Design the piece that keeps a 6202 ball bearing (15 × 35 × 11 mm) in its seat in a robot's wrist. The bearing sits flush with the floor of a belt compartment, and its outer ring slides into the seat.

Take the bearing's centre on that floor as datum. Two M3 threads, 6 mm deep, lie 23.5 mm to either side. A pulley of 26 mm diameter turns on the shaft, starting 2.5 mm above the floor, and its belt runs off toward one of the threads. The compartment's walls are 26 mm away across the line of the threads and 31.5 mm away at its closed end. On the belt's side the hub of a tension roller, 11 mm in diameter, stands on the floor, with its centre 24.5 mm from the datum along the line of the threads and 16.1 mm across it. To set the belt, the hub turns about a screw that stands 1.5 mm off its centre, 23 mm along the same line.

A bevel gear pushes the shaft and bearing out of the seat with up to 40 N. The inner ring turns and must stay free. We build 300 wrists a year.

Only 2.5 mm is free under the pulley, so this is a flat plate. I choose 1.5 mm stainless 304, cut by laser, which leaves 1 mm to the pulley.

The opening is 32 mm wide. It overlaps the 35 mm outer ring by 1.5 mm all round and stays well clear of the turning inner ring.

Outside, the plate is a lozenge, 57 mm long and 40 mm across. The wide middle covers the whole ring, and the ends narrow to a 5 mm radius round the two 3.4 mm screw holes. At the compartment's closed end 3 mm stay free, and 6 mm at each side. The slanting edge leaves 2.6 mm to the tension roller's hub, and 0.2 mm where the hub's turn brings it nearest. The plate can shift by as much in its screw holes, (3.4 − 3) / 2 = 0.2 mm, so it must be pushed away from the hub while its screws are tightened; that leaves 0.4 mm.

The 40 N push gives 20 N per screw, which is little for M3, so two screws are enough.

The model, in FreeCAD:

```python
"""Bearing retainer."""

import math
import FreeCAD as App
import Part
from FreeCAD import Vector


def polar(radius, degrees):
    return radius * math.cos(math.radians(degrees)), radius * math.sin(math.radians(degrees))


def bolt_circle(d, count, start=0):
    return [polar(d / 2, start + k * 360 / count) for k in range(count)]


def taut(circles):
    """The outline of a band drawn anticlockwise round circles (u, v, radius); a negative radius presses it inward."""
    pairs = list(zip(circles, [*circles[1:], circles[0]]))
    ways = [math.atan2(b[1] - a[1], b[0] - a[0]) + math.asin((a[2] - b[2]) / math.dist(a[:2], b[:2])) for a, b in pairs]

    def on(circle, way):
        return Vector(circle[0] + circle[2] * math.sin(way), circle[1] - circle[2] * math.cos(way), 0)

    edges = []
    for k, (a, b) in enumerate(pairs):
        wrap = (ways[k] - ways[k - 1]) % math.copysign(math.tau, a[2])
        edges.append(Part.Arc(on(a, ways[k - 1]), on(a, ways[k] - wrap / 2), on(a, ways[k])).toShape())
        edges.append(Part.LineSegment(on(a, ways[k]), on(b, ways[k])).toShape())
    return Part.Wire(edges)


CLEARANCE = {3: 3.4, 4: 4.5, 5: 5.5, 6: 6.6, 8: 9, 10: 11, 12: 13.5}


def area(circles):
    return Part.Face(taut(circles))


RETAINER_BOLTS = bolt_circle(47, 2)
RETAINER_THICK = 1.5

blank = area([(RETAINER_BOLTS[0][0], 0, 5), (0, 1, 19), (RETAINER_BOLTS[1][0], 0, 5), (0, -1, 19)])
retainer = blank.extrude(Vector(0, 0, RETAINER_THICK))
retainer = retainer.cut(Part.makeCylinder(16, RETAINER_THICK + 2, Vector(0, 0, -1)))
for x, y in RETAINER_BOLTS:
    retainer = retainer.cut(Part.makeCylinder(CLEARANCE[3] / 2, RETAINER_THICK + 2, Vector(x, y, -1)))

result = retainer
Part.show(result)
```
